A battery gauge has to be read on the outside of a robot's steel wall, which leans back 15 degrees, is wiped with disinfectant and is lit from above by the robot's six UV-C lamps, and it needs a housing there. The gauge is a 62 x 18 mm board with two fixing holes 54 mm apart and a display of 44 x 14 mm standing 7.5 mm off it; the wall has an 8 mm hole with a grommet for the lead, which is the datum, and a 3.4 mm hole 39 mm to each side of it. The lid's underside runs 18 mm above the datum along the slope and a folded tab begins 49.5 mm to the left, nothing loads the housing but a passing hand, and 20 are wanted a year.

Twenty small boxes a year are printed, in PETG, which stands wiping. It doesn't stand the lamps: UV-C turns bare PETG yellow and brittle. The pod's outside is therefore painted with an opaque two-part enamel, over a primer for plastics, before the gauge goes in. The pod is 92 mm long and 17 mm deep, and clears the tab by 3.5 mm.

Its roof is 15 degrees out of square with the wall, so it lies level once fitted and stays just under the lid. The face is parallel to the wall. It prints face down, which gives the paint on the visible side the smooth ground of the printer's bed.

The face is 2 mm thick, with a 44.6 x 14.6 mm window. Two bosses behind it hold the board so that the display ends 0.5 mm below the surface, where a cloth won't catch it. Left open, the 0.3 mm gap round the display would let disinfectant through to the board, so it is filled from the front with neutral-cure silicone once the board is screwed in. To change the gauge, the silicone has to be cut.

The cavity is 68 mm long, which leaves 12 mm of solid material at each end. Tapping screws from inside the wall bite there, in pilot holes 11 mm deep, so no screw shows outside and the gauge can't be removed without opening the robot.

The part in CadQuery (millimetres):

```python
"""Gauge pod. The battery gauge's housing; its roof lies level. Its outside is painted against the lamps' UV-C."""

from math import radians, tan
import cadquery as cq

LEAN = 15
POD_L = 92
POD_H = 27
POD_DEPTH = 17
POD_SCREWS = 78
GAUGE_L, GAUGE_H, GAUGE_SCREWS = 44, 14, 54
TAN = tan(radians(LEAN))

wall, low = 2, -POD_H / 2 - 2

base = cq.Workplane("XY")
inside = cq.Workplane("XY", origin=(0, -2, 0))
posts = cq.Workplane("XY", origin=(0, -2, POD_DEPTH - wall - 6))

pod = (
    cq.Workplane("YZ")
    .polyline([(low, 0), (low + POD_H + POD_DEPTH * TAN, 0), (low + POD_H, POD_DEPTH), (low, POD_DEPTH)])
    .close()
    .extrude(POD_L / 2, both=True)
    .edges("not (|X or |Y)")
    .fillet(2)
)
pod = pod.cut(inside.rect(POD_SCREWS - 10, POD_H - 2 * wall).extrude(POD_DEPTH - wall))
pod = pod.union(posts.rarray(GAUGE_SCREWS, 1, 2, 1).circle(6 / 2).extrude(6))
pod = pod.cut(posts.rarray(GAUGE_SCREWS, 1, 2, 1).circle(1.8 / 2).extrude(6 + 0.4))
# the gap round the display is filled with silicone
pod = pod.cut(inside.rect(GAUGE_L + 0.6, GAUGE_H + 0.6).extrude(POD_DEPTH))
pod = pod.cut(base.rarray(POD_SCREWS, 1, 2, 1).circle(2.4 / 2).extrude(11))

result = pod
```
